- A connection point on a switch's main lever, from which a later set of auxiliary switches takes its motion.
- Lever: 5 mm thick, with a reamed Ø6 hole 27.9 mm from the shaft's axis. It swings 60° to either side.
- The auxiliary link has an eye for a Ø6 pin. It runs on the lever's front side and must not rub on the lever.
- Nothing may stand out behind the lever.
- Load: a few newtons from small switches.
- Indoor; 8,000 operations.
- Each switch has one, so 2,000 a year.

With so little load, cost and a secure seat decide. I turn the pin from free-cutting steel bar.

The seat is 6.025 mm in diameter, a light press in the Ø6 hole, and 5 mm long, so it ends flush with the lever's rear face. A Ø12 collar stops the pin at the right depth. It is 1.5 mm thick and holds the link that far off the lever. The journal in front of it is Ø6 and 2.5 mm long. Both ends are chamfered by 0.3 mm, at the rear to start the pressing.

The journal has no groove or head. Whoever adds the auxiliary switches has to keep the link on from its own side.

The model, in build123d:

```python
"""Output pin."""

from build123d import *

SNUG = 0.025
LEVER_T = 5


def stepped(start, *steps):
    """A turned body along z from start; each step is (diameter, the z at which it ends)."""
    points, z = [(0, start)], start
    for diameter, end in steps:
        points += [(diameter / 2, z), (diameter / 2, end)]
        z = end
    with BuildPart() as body:
        with BuildSketch(Plane.XZ):
            Polygon(*points, (0, z), align=None)
        revolve(axis=Axis.Z)
    return body.part


def end_edge(body, end):
    """The outer edge of a turned body's lower (0) or upper (-1) end."""
    return body.edges().filter_by(GeomType.CIRCLE).group_by(Axis.Z)[end].sort_by(SortBy.RADIUS)[-1]


TAIL_PIN_D = 6

with BuildPart() as pin:
    add(stepped(0, (TAIL_PIN_D + SNUG, LEVER_T), (2 * TAIL_PIN_D, LEVER_T + 1.5), (TAIL_PIN_D, LEVER_T + 4)))
    chamfer([end_edge(pin, 0), end_edge(pin, -1)], 0.3)

result = pin.part
```
